This cover closes the top of a pool robot over its pump duct, between the lid and the handle. Owners remove it to clear the pump.

Coordinates are x from the middle, y forward of the rear axle, z above the floor, in mm.

- Duct posts below: tops at (±122, 220, 241), bored for 4.2 mm screws.
- Front shell: a ledge 50 wide at y 333 to 339, z 213.1; two blocks at x ±45, y 337 to 341, with undersides at z 209.8. The lower edge of its opening for this cover runs at z 241 as far as y 226 and rises to z 254 at y 294; ahead of that the opening is 190 wide and ends at y 337.
- Handle feet stand outside x ±95, forward of y 294.5.
- Lid: it lies over the cover's rear and both duct posts, and is opened first. Its front edge runs from y 226 at z 246 to y 258 at z 288. A rib under it at y 239 comes down to an arc of 345 mm radius, with its top at z 270.4.
- Lid latch: two hooks at x 43.5 to 46.8 each side, shanks at y 250, barbs pointing rearward to y 247.4 with upper faces at z 256. Together they pull up with about 10 N. Fingers must get under the latch, which is 94 wide.
- Cable grommet: 26 mm hole, 2.5 mm wall, upright axis at (-78, 319), top at z 232.4.
- The lid's water channel, 97 wide, reaches forward to y 220. The duct's scoop inside it, 91 wide, rises to z 273 and slopes down to z 262 at y 237.
- The outside continues the body's given surface. Sun and pool water; 30,000 a year.

Owners take this cover off, so I want few screws and both within reach. Two toes under the front shell's blocks hold the front edge down, with 0.2 mm play. The ledge carries it: the wall alone would end 0.5 to 0.7 mm above the ledge, so a pad under the edge, 40 mm wide, reaches down to z 213.1. Two screws at the rear then suffice, their heads sunk in 9 mm wells.

It is moulded in ASA for the sun, with a 2.5 mm wall. Each latch hook drops into a slot whose rear face is a ramp, and snaps under a solid catch with its underside at z 256.3. The barb holds by 2.2 mm. A scoop 72 mm wide with its floor at z 260 lets the fingers in below the latch.

The outer surface slopes where the cable leaves, so I form a round, level seat for the grommet, sunk at the rear and raised at the front. One cut levels both parts at z 232.4, so that the grommet's flange bears all round; a raised part that ended at z 232 would leave a gap of 0.4 mm under it. Skirts reach down beside the handle's feet and close the hull there. A notch at the rear clears the lid's channel and the duct's scoop. The latch slots' edges lean so that the mould's halves can shut on each other. The notch and the round holes have upright edges, and there the halves meet face to face.

The model, in FreeCAD:

```python
"""Hood."""

import math
import FreeCAD as App
import Part
from FreeCAD import Vector

WALL, SEAM = 2.5, 0.5
SHUT = 3.5  # degrees that an edge leans where the halves of its mould shut on each other
ARCHES = [
    [(x, -30, z) for x, z in ((156, 120), (155, 165), (150, 192), (138, 206), (119, 214), (104, 228), (86, 240), (58, 247), (29, 250), (0, 250))],
    [(x, 12, z) for x, z in ((163, 120), (162, 165), (157, 196), (145, 215), (128, 224), (115, 248), (97, 269), (63, 281), (31, 284), (0, 284))],
    [(x, 55, z) for x, z in ((170, 120), (169, 165), (165, 197), (154, 219), (136, 226), (124, 251), (106, 277), (69, 289), (33, 291), (0, 291))],
    [(x, 125, z) for x, z in ((183, 115), (182, 155), (179, 187), (169, 209), (150, 217), (141, 247), (121, 281), (79, 292), (37, 294), (0, 294))],
    [(x, 200, z) for x, z in ((188, 110), (187, 145), (185, 168), (175, 188), (162, 198), (155, 235), (132, 276), (86, 291), (40, 294), (0, 294))],
    [(x, 260, z) for x, z in ((187, 105), (185, 140), (183, 160), (173, 173), (160, 183), (154, 224), (134, 264), (86, 283), (40, 289), (0, 289))],
    [(184, 300, 100), (182, 302, 135), (179, 303, 153), (170, 303, 165), (157, 302, 180), (149, 299, 221), (133, 296, 260), (84, 301, 271), (40, 305, 274), (0, 305, 274)],
    [(182, 326, 96), (180, 329, 125), (178, 331, 147), (167, 331, 160), (152, 329, 178), (140, 328, 212), (122, 326, 240), (80, 326, 250), (40, 331, 251), (0, 331, 251)],
    [(173, 339, 92), (171, 342, 118), (167, 344, 138), (157, 345, 153), (143, 345, 172), (129, 342, 200), (113, 338, 220), (78, 332, 208), (40, 335, 207), (0, 335, 207)],
    [(166, 349, 90), (163, 352, 112), (158, 354, 130), (149, 356, 145), (134, 357, 163), (118, 355, 186), (98, 355, 202), (70, 362, 205), (36, 367, 205), (0, 367, 205)],
    [(158, 357, 88), (155, 360, 104), (149, 363, 118), (139, 365, 130), (124, 367, 143), (106, 367, 155), (86, 368, 163), (60, 371, 167), (30, 373, 168), (0, 373, 168)],
    [(152, 362, 86), (148, 365, 95), (141, 368, 102), (131, 371, 108), (116, 374, 113), (98, 376, 117), (78, 378, 120), (54, 380, 122), (27, 381, 122), (0, 381, 122)],
    [(x, y, 84) for x, y in ((148, 365), (143, 368), (136, 371), (126, 374), (111, 377), (94, 379), (74, 381), (51, 383), (26, 384), (0, 384))],
]
LID_SEAM = [(-40, 253), (22, 253), (70, 242), (118, 232), (197, 211)]
LID_EDGE = [(226, 246), (243, 270), (258, 288), (268, 302)]  # its front edge, on from the seam's end
HOOD_SEAM = [(190, 241), (226, 241), (294, 254)]
HOOD_X, HOOD_FRONT, HOOD_REAR = 95, 337, 211.5
RECESS = 3.1
DECK_Z = 270
DECK_R = 345
GROMMET, GROMMET_HOLE = (-78, 319, 232), 26  # the cable's plug passes through the hole
HANDLE_LEAN = 29
SEAT = App.Placement(Vector(0, 334, 218), App.Rotation(Vector(1, 0, 0), -HANDLE_LEAN))  # the handle's feet stand on it
LATCH_W = 94
HOOK_X = 43.5
HOOK_Y = 250
CATCH_Z = 256
FINGER_SCOOP, BAFFLE_Y = (72, 270, 260), 239  # width, rear edge and floor; a rib of the lid walls the latch off from the hull
MOUTH_X = 43
HOOD_SCREW = (122, 220)
TOE_X = 45
TOE_Z = 209.8
LEDGE_Z, PAD_W = 213.1, 40  # top of the front shell's ledge; width of the pad that stands on it


def lean(degrees):
    return math.tan(math.radians(degrees))


def outline(points):
    """A closed wire through corners (u, v), or (u, v, radius) where they are rounded."""
    spots, runs = [Vector(p[0], p[1], 0) for p in points], []
    for k, (p, b) in enumerate(zip(points, spots)):
        u, v = (spots[k - 1] - b).normalize(), (spots[(k + 1) % len(spots)] - b).normalize()
        half, r = u.getAngle(v) / 2, p[2] if len(p) > 2 else 0
        runs.append([b + u * (r / math.tan(half)), b + (u + v).normalize() * (r / math.sin(half) - r), b + v * (r / math.tan(half))] if r else [b])
    edges = []
    for run, following in zip(runs, runs[1:] + runs[:1]):
        if len(run) > 1:
            edges.append(Part.Arc(*run).toShape())
        edges.append(Part.LineSegment(run[-1], following[0]).toShape())
    return Part.Wire(edges)


def grown(points, by):
    """The corners of an outline that lies so much further out."""
    spots, out = [Vector(p[0], p[1], 0) for p in points], []
    turn = math.copysign(1, sum(a.cross(b).z for a, b in zip(spots, spots[1:] + spots[:1])))
    for k, (p, b) in enumerate(zip(points, spots)):
        u, v = (b - spots[k - 1]).normalize(), (spots[(k + 1) % len(spots)] - b).normalize()
        move = (u + v).cross(Vector(0, 0, turn)) * (by / (1 + u.dot(v)))
        r = p[2] if len(p) > 2 else 0
        out.append((b.x + move.x, b.y + move.y, r and max(r + by * math.copysign(1, turn * u.cross(v).z), 0.3)))
    return out


def oblong(w, h, r=0, at=(0, 0)):
    return [(at[0] + i * w / 2, at[1] + j * h / 2, r) for i, j in ((-1, -1), (1, -1), (1, 1), (-1, 1))]


def stacked(*levels):
    """A ruled loft through (wire, z) levels."""
    return Part.makeLoft([wire.translated(Vector(0, 0, z)) for wire, z in levels], True, True)


def drafted(points, z0, z1, draft=0.0):
    """An outline extruded from z0 to z1, narrowing by the draft angle on its way."""
    if draft:
        return stacked((outline(points), z0), (outline(grown(points, -abs(z1 - z0) * lean(draft))), z1))
    return Part.Face(outline(points).translated(Vector(0, 0, z0))).extrude(Vector(0, 0, z1 - z0))


def across(points, x0=-300, x1=300):
    """A side outline (y, z) extruded along X."""
    corners = [Vector(x0, y, z) for y, z in points]
    return Part.Face(Part.makePolygon(corners + corners[:1])).extrude(Vector(x1 - x0, 0, 0))


def along(points, y0, y1):
    """A rear outline (x, z) extruded along Y."""
    corners = [Vector(x, y0, z) for x, z in points]
    return Part.Face(Part.makePolygon(corners + corners[:1])).extrude(Vector(0, y1 - y0, 0))


def block(x, y, z):
    return Part.makeBox(abs(x[1] - x[0]), abs(y[1] - y[0]), abs(z[1] - z[0]), Vector(min(x), min(y), min(z)))


def post(at, d, z0, z1, draft):
    """A round boss or hole of diameter d at z0, narrowing by the draft angle toward z1."""
    height, base = abs(z1 - z0), Vector(at[0], at[1], min(z0, z1))
    if not draft:
        return Part.makeCylinder(d / 2, height, base)
    r0, r1 = d / 2, d / 2 - height * lean(draft)
    if z1 < z0:
        r0, r1 = r1, r0
    return Part.makeCone(r0, r1, height, base)


def handed(shape):
    """A feature of the right side, and its twin on the left."""
    return [shape, shape.mirror(Vector(0, 0, 0), Vector(1, 0, 0))]


def height(line, y):
    """A line of (y, z) points, read at y."""
    (y0, z0), (y1, z1) = next(((a, b) for a, b in zip(line, line[1:]) if y <= b[0]), line[-2:])
    return z0 + (z1 - z0) * (y - y0) / (y1 - y0)


def refine(points):
    """One step of cubic subdivision of an open cage; its ends stay."""
    out = [points[0]]
    for a, b, c in zip(points, points[1:], points[2:]):
        out += [(a + b) / 2, (a + b * 6 + c) / 8]
    return [*out, (points[-2] + points[-1]) / 2, points[-1]]


def faired(points, steps=1):
    """Points on the smooth curve of a cage."""
    points = [Vector(*p) for p in points]
    for _ in range(steps):
        points = refine(points)
    return [points[0], *((a + b * 4 + c) / 6 for a, b, c in zip(points, points[1:], points[2:])), points[-1]]


def curve(points):
    spline = Part.BSplineCurve()
    spline.interpolate(Points=points, Parameters=[float(k) for k in range(len(points))])
    return spline.toShape()


def bow(points):
    """A smooth curve closed by its chord."""
    return Part.Wire([curve(points), Part.LineSegment(points[-1], points[0]).toShape()])


def both_sides(half):
    """A row that runs from the right to the middle, carried on to the left."""
    return [*half, *((-p[0], *p[1:]) for p in half[::-1] if p[0])]


def caged(rows, inset, inside):
    """The solid behind a cage's surface, set in toward the point inside. Its first and last rows are flat."""
    net = list(zip(*(faired(column, 2) for column in zip(*(faired(both_sides(row)) for row in rows)))))

    def at(i, j):
        return net[max(0, min(i, len(net) - 1))][max(0, min(j, len(net[0]) - 1))]

    def normal(i, j):
        return (at(i + 1, j) - at(i - 1, j)).cross(at(i, j + 1) - at(i, j - 1)).normalize()

    middle = len(net) // 2, len(net[0]) // 2
    way = inset * math.copysign(1, normal(*middle).dot(Vector(*inside) - at(*middle)))
    sections = []
    for i, row in enumerate(net):
        moves = [normal(i, j) * way for j in range(len(row))]
        if i in (0, len(net) - 1):
            flat = Vector(0, 0, 1) if abs(row[0].z - row[middle[1]].z) < 1e-6 else Vector(0, 1, 0)
            moves = [m - flat * m.dot(flat) for m in moves]
        sections.append(bow([p + m for p, m in zip(row, moves)]))
    return Part.makeLoft(sections, True, False, False, 8)


def skin(inset=0.0):
    """The body's outer shape, or the room that lies inset behind it."""
    return caged(ARCHES, inset, (0, 200, 100))


def deck(drop):
    axis = Vector(0, 150, DECK_Z - DECK_R)
    return Part.makeCylinder(DECK_R - drop, 180, axis, Vector(0, 1, 0)).rotated(axis, Vector(0, 1, 0), 180)  # seam at the bottom


def under_lid(more, lift):
    """All that lies above the lid's seam and behind its front edge."""
    return across([*((y, z + lift) for y, z in LID_SEAM[:-1]), (LID_SEAM[-1][0] + more, LID_SEAM[-1][1] + lift), *((y + more, z) for y, z in LID_EDGE), (LID_SEAM[0][0], 320)])


def front_body(inset):
    """The shape that this cover and the front shell share, with the deck that lies under the lid and the latch."""
    latch = drafted(oblong(LATCH_W + 3 + 2 * inset, 64 + 2 * inset, 4 + inset, (0, 259)), 255, 300, -2)
    lidded = under_lid(SEAM + inset, -inset).fuse(latch).common(block((-200, 200), (192, 320), (190, 310)))
    body = skin(inset).common(block((-200, 200), (195 + inset / 4, 400), (86 + inset / 4, 300)))
    return body.cut(lidded.cut(skin(RECESS + inset).common(deck(inset))))


def hood_region(more):
    sides = across([*((y + more * (y > 290), z - more) for y, z in HOOD_SEAM), (HOOD_SEAM[-1][0] + more, 310), (HOOD_SEAM[0][0], 310)])
    return sides.fuse(drafted(oblong(2 * (HOOD_X + more), 80, 6 + more, (0, HOOD_FRONT + more - 40)), 195, 305, -0.6))


def finger_scoop(inset):
    """It lets the fingers under the latch."""
    w, y, z = FINGER_SCOOP
    return drafted(oblong(w + 2 * inset, 80 + 2 * inset, 8 + inset, (0, y + 40)), z - inset, 300, -3)


def hood_body(inset):
    x, y, z = GROMMET
    turret = post((x, y), GROMMET_HOLE + 9 - 2 * inset, z - inset + 1, 196, -1.5)  # the cut below levels its top with the sunk part
    sunk = post((x, y), GROMMET_HOLE + 11 + 2 * inset, z - inset + 0.4, 290, -2)
    sunk = sunk.rotated(Vector(x, y, 0), Vector(0, 0, 1), 90)  # seam at the open front
    return front_body(inset).fuse(turret).cut([sunk, finger_scoop(inset)])


def hook_slots():
    """The rear face of each is a ramp, which leads the hook down to the catch."""
    ramp = across([(HOOK_Y - 0.2, CATCH_Z), (HOOK_Y + 12, CATCH_Z), (HOOK_Y + 12, DECK_Z), (HOOK_Y - 3.8, DECK_Z), (HOOK_Y - 0.2, CATCH_Z + 1.5)])
    return handed(ramp.common(drafted(oblong(4.2, 16.4, 0, (HOOK_X + 1.5, HOOK_Y)), CATCH_Z, DECK_Z, -SHUT)))


def toe_outline(top):
    """The right toe, seen from the front."""
    foot = TOE_Z - 2.4
    return [(TOE_X + s * (5.8 + (z - foot) * lean(SHUT)), z) for s, z in ((-1, foot), (1, foot), (1, top), (-1, top))]


def hood_skirts(inset):
    """They close the hull beside the handle's feet."""
    x, y = HOOD_X - SEAM - inset - 0.4, HOOD_SEAM[-1][0] - SEAM - inset
    below = block((-200, 200), (-150, 100), (-120, -WALL)).transformed(SEAT.toMatrix())
    return [s.cut(below) for s in handed(drafted([(x, y), (180, y), (180, 360), (x, 360)], 195, 300, -0.6))]


seat_z = HOOD_SEAM[0][1]
toe = [(HOOD_FRONT - 3.1, 219), (HOOD_FRONT - 2.9, TOE_Z - 2.4), (HOOD_FRONT + 1.6, TOE_Z - 2.4), (HOOD_FRONT + 2.3, TOE_Z - 1), (HOOD_FRONT + 2.3, TOE_Z - 0.2), (HOOD_FRONT - 0.15, TOE_Z - 0.2), (HOOD_FRONT - 0.22, 216.3)]
pad = [(HOOD_FRONT - 2.6, 220), (HOOD_FRONT - 2.5, LEDGE_Z), (HOOD_FRONT - 0.5, LEDGE_Z), (HOOD_FRONT - 0.46, 217)]  # it carries the front edge, which ends above the ledge
catches = handed(drafted(oblong(7.4, 5.6, 0, (HOOK_X + 1.5, HOOK_Y - 3.1)), 266, CATCH_Z + 0.3, 0.6))

hood = hood_body(0).common(hood_region(-SEAM))
hood = hood.cut(block((-200, 200), (180, HOOD_REAR), (200, 300)))

teeth = []
for x in range(54, 108, 5):  # teeth along the foot of the step
    z = DECK_Z - DECK_R + math.sqrt(DECK_R ** 2 - x ** 2)
    y = height([p[::-1] for p in LID_EDGE], z) + SEAM
    teeth += handed(across([(y - 5, z - 1), (y + 0.8, z - 1), (y + 4.2, z + 4.5), (y - 1, z + 4)], x - 1, x + 1))
hood = hood.fuse(teeth)

hood = hood.cut(hood_body(WALL).cut([*handed(post(HOOD_SCREW, 13.6, seat_z, 260, -1)), *hood_skirts(WALL), *catches]))
hood = hood.fuse([
    *handed(post(HOOD_SCREW, 12, seat_z, seat_z + 1.5, 0)),
    *handed(across(toe).common(along(toe_outline(220), HOOD_FRONT - 5, HOOD_FRONT + 5))),
    across(pad).common(drafted(oblong(PAD_W, 9, 0, (0, HOOD_FRONT)), LEDGE_Z - 1, 221, -0.6)),
])
hood = hood.cut([
    drafted(oblong(2 * MOUTH_X + 11.4, 60, 2, (0, BAFFLE_Y - 31.6)), 255, 280),
    *hook_slots(),
    post(GROMMET, GROMMET_HOLE, 220, 240, 0),
    post(GROMMET, GROMMET_HOLE + 2.8, GROMMET[2] - 2.2, 215, -0.6),
    *handed(post(HOOD_SCREW, 9, seat_z + WALL, 260, -1)),
    *handed(post(HOOD_SCREW, 4.6, 235, 250, 0)),
])
groove = across([(17, 1), (17.6, -22), (22, -22), (22, 1)], -0.6, 0.6)
hood = hood.cut(groove.transformed(App.Placement(Vector(*GROMMET), App.Rotation(Vector(0, 0, 1), 25)).toMatrix()))  # a groove down the turret

result = hood
Part.show(result)
```
